Behind a window in a robot's rear wall lie its fuses and the battery's plug. Design the cover for this window; dealers open it with a hand tool.

Datum is the window's centre, on the wall's outer face. The window is 174 wide and 72 high, with 7 mm chamfers at its corners. M3 nuts sit in the wall at (±90, ±38). Room on the wall is 220 x 110 mm.

The cover also lets out cooling air and sound. A box speaker, 70 x 28 x 18 mm, is taped to its back with its centre at (42, -19.5). Beside the speaker, at least 600 mm² must stay open to the air, and no opening may pass a 4 mm rod. The load is only the push of a hand. The robot works indoors, near disinfectant mist, and 1,000 are built a year.

A flat sheet does all of this without a bend. I take 1.5 mm DC01, cut by laser, tumbled and powder coated.

At 190 x 86 mm it laps over the window by 8 mm at the ends and 7 above and below. The four 3.4 mm screw holes lie 5 mm from its edges.

For the air I use round 3 mm holes, which stop the 4 mm rod. A field of 35 x 5 at 5 mm pitch leaves 2 mm of steel between them. It lies 22.5 mm below the centre, so that the speaker sits over part of it and nearly all holes open into the window. The speaker covers 70 of the 175, and the window's chamfered corners hide most of two more. The other 103 give 103 x 7.07 = 728 mm², above the 600 asked for. The laser cuts the whole field in the same run as the outline, so it needs no tool.

The model, in FreeCAD:

```python
"""Service plate."""

import FreeCAD as App
import Part
from FreeCAD import Vector

SIDES = (-1, 1)
CLEAR = {3: 3.4, 4: 4.5, 5: 5.5, 6: 6.6, 8: 8.4}  # clearance holes


def corners(x, y, about=(0, 0)):
    return [(about[0] + s * x, about[1] + t * y) for s in SIDES for t in SIDES]


SKIN = 1.5
SERVICE = (190, 86)
SERVICE_T = SKIN
SERVICE_SCREWS = corners(90, 38)
VENT_D, VENT_PITCH, VENT_COUNT, VENT_Y = 3, 5, (35, 5), -22.5


def holes(spots, d, depth=10):
    """Holes that reach so deep to both sides of the XY plane."""
    return [Part.makeCylinder(d / 2, 2 * depth, Vector(x, y, -depth)) for x, y in spots]


piece = Part.makeBox(*SERVICE, SERVICE_T, Vector(-SERVICE[0] / 2, -SERVICE[1] / 2, 0))
upright = [e for e in piece.Edges if abs(e.CenterOfMass.z - SERVICE_T / 2) < 1e-6]
piece = piece.makeFillet(2, upright)

columns, rows = VENT_COUNT
vents = [
    ((i - (columns - 1) / 2) * VENT_PITCH, VENT_Y + (j - (rows - 1) / 2) * VENT_PITCH)
    for i in range(columns)
    for j in range(rows)
]
piece = piece.cut(holes(vents, VENT_D) + holes(SERVICE_SCREWS, CLEAR[3]))

result = piece
Part.show(result)
```
